- What it does: it is the raised floor of a sliding drawer. A turntable's drive hangs below it and 1 kg of work turns above it.
- Datum: midline, drawer's face, top of the tray's floor.
- Tray: 181 mm wide inside, powder coated. Its sides have 3.4 mm holes at y = 69 and 155, 33.5 mm up.
- Drive, axis at y = 111: a motor 19 mm high under a bearing housing 74 mm in diameter and 18 mm high. M4 screws from below at x = ±30. A 42 mm collar on the housing passes up through the deck. Drive mass is about 0.4 kg.
- Rear, 25 mm up: the deck carries one magnet at x = 62 and one at x = -62, and presses a switch plunger at x = -30. All three need a flat face at y = 201.
- It has to lift out for service, and must be earthed.

The drive sets the height. Motor and housing take 37 mm, and with 3.5 mm of air below and the sheet above, the deck's top lies 42 mm over the tray's floor.

It is 1.5 mm DC01 steel, laser cut, with three flanges bent down, and zinc plated. The side flanges are 15.5 mm high, enough to stiffen the sheet and hold four M3 clinch nuts for screws through the tray's sides. At 180.6 mm wide the deck leaves 0.2 mm a side for the tray's coat.

The rear flange is deeper. It ends 6.5 mm above the floor, so magnets and plunger all meet one flat face. One magnet's guide is screwed through it; the other sits on a stud, tight against a nut that fixes its reach, and needs no setting.

A 43 mm hole clears the collar by 0.5 mm all round. Clinch nuts beside it take the motor's screws, and a stud takes the earth.

The model, in CadQuery:

```python
"""Deck. Heights count from 13 mm below the top of the tray's floor."""

import cadquery as cq

SHEET = 1.5
CLEAR = {3: 3.4, 4: 4.5}  # clearance holes
CLINCH = {3: 4.2, 4: 5.4}  # holes for self-clinching nuts and standoffs
TRAY_HALF = 92
DECK_Z, DECK_END, DECK_SCREW_Y, DECK_SCREW_Z = 55, 201, (69, 155), 46.5
DECK_PLAY = 0.2  # a side, for the tray's coat
MAGNET_X = 62
MAGNET_Z = 38
DECK_EARTH_AT = (22, 170)
AXIS_Y = 111
COLLAR_D = 42
SLIDE_H = 10
MOTOR_PITCH = 60

SIDES = (-1, 1)
TRAY_Z = SHEET + SLIDE_H

half, relief, low = TRAY_HALF - SHEET - DECK_PLAY, 2 * SHEET + 0.5, DECK_SCREW_Z - 7


def block(half_width, top, r):
    """A block from the flanges' lower edge up, its long top edges rounded."""
    return (
        cq.Workplane("XY", origin=(0, 6, low))
        .box(2 * half_width, DECK_END - relief - 6, top - low, centered=(True, False, False))
        .edges("|Y and >Z")
        .fillet(r)
    )


# top with its two side flanges
channel = block(half, DECK_Z, 2 * SHEET).cut(block(half - SHEET, DECK_Z - SHEET, SHEET))

# rear flange
front = (
    cq.Workplane("YZ")
    .polyline([
        (DECK_END, TRAY_Z + 8),
        (DECK_END, DECK_Z),
        (DECK_END - 20, DECK_Z),
        (DECK_END - 20, DECK_Z - SHEET),
        (DECK_END - SHEET, DECK_Z - SHEET),
        (DECK_END - SHEET, TRAY_Z + 8),
    ])
    .close()
    .extrude(half - relief, both=True)
    .edges(cq.selectors.NearestToPointSelector((0, DECK_END, DECK_Z)))
    .fillet(2 * SHEET)
    .edges(cq.selectors.NearestToPointSelector((0, DECK_END - SHEET, DECK_Z - SHEET)))
    .fillet(SHEET)
)

deck = channel.union(front)


def holes(plane, origin, points, d, reach=8):
    return cq.Workplane(plane, origin=origin).pushPoints(points).circle(d / 2).extrude(reach, both=True)


top_at, front_at = (0, 0, DECK_Z), (0, DECK_END, 0)
motor_screws = [(s * MOTOR_PITCH / 2, AXIS_Y) for s in SIDES]
deck_screws = [(y, DECK_SCREW_Z) for y in DECK_SCREW_Y]

deck = (
    deck.cut(holes("XY", top_at, [(0, AXIS_Y)], COLLAR_D + 1))
    .cut(holes("XY", top_at, motor_screws, CLINCH[4]))
    .cut(holes("YZ", (0, 0, 0), deck_screws, CLINCH[3], TRAY_HALF))  # through both flanges
    .cut(holes("XZ", front_at, [(MAGNET_X, MAGNET_Z)], CLEAR[4]))
    .cut(holes("XZ", front_at, [(-MAGNET_X, MAGNET_Z)], 4))
    .cut(holes("XY", top_at, [DECK_EARTH_AT], 4))
)

result = deck
```
